Electronics lie under the roof panel of a field robot, and an upright tube passes through that panel. Rain running down the tube must not follow it inside. One seal a year is enough.

- Tube: 38 mm outside, smooth, open to slide over from its top end, 129 mm above the panel.
- Panel: flat painted sheet with a 38.4 mm hole, centred on the tube.
- The two hardly move against each other, but they shake as the robot drives.
- Showers, sun and dust. No pressure.

The gap is only 0.2 mm all round, so a flat ring on top of the panel closes it. I cut it by laser from 2 mm EPDM sheet, which needs no mould for a single piece and stands the weather. NBR is the wrong rubber out here: sun and ozone crack it, soonest where it is stretched, and this ring always is.

The bore is 37 mm. Stretched over the 38 mm tube it is 2.7 % longer round its edge, enough to grip without making it hard to push down 129 mm of tube. That grip seals against the tube and follows its shaking.

Outside it measures 44 mm, which leaves a rim 2.8 mm wide on the panel beyond the hole. The rim is glued down, so water can't creep under it. Many glues hold poorly on EPDM, so I use a cyanoacrylate meant for it.

CAD program (build123d, mm):

```python
"""Mast collar. Stretched over the mast's socket; it keeps the rain out of the panel's hole."""

from build123d import *

Z = Vector(0, 0, 1)
RUBBER = 2  # EPDM sheet, glued with a cyanoacrylate meant for EPDM
SOCKET_D = 38
CUT = Mode.SUBTRACT
STANDING = (Align.CENTER, Align.CENTER, Align.MIN)


def along(at, way, across=None):
    """A place whose z points that way."""
    return Plane(origin=at, x_dir=across, z_dir=way).location


def rod(points, way, d, length, mode=Mode.ADD):
    with Locations(*(along(p, way) for p in points)):
        Cylinder(d / 2, length, align=STANDING, mode=mode)


def drill(points, way, d, depth):
    rod(points, way, d, depth, CUT)


with BuildPart() as collar:
    rod([(0, 0)], Z, SOCKET_D + 6, RUBBER)
    drill([(0, 0)], Z, SOCKET_D - 1, RUBBER)

result = collar.part
```
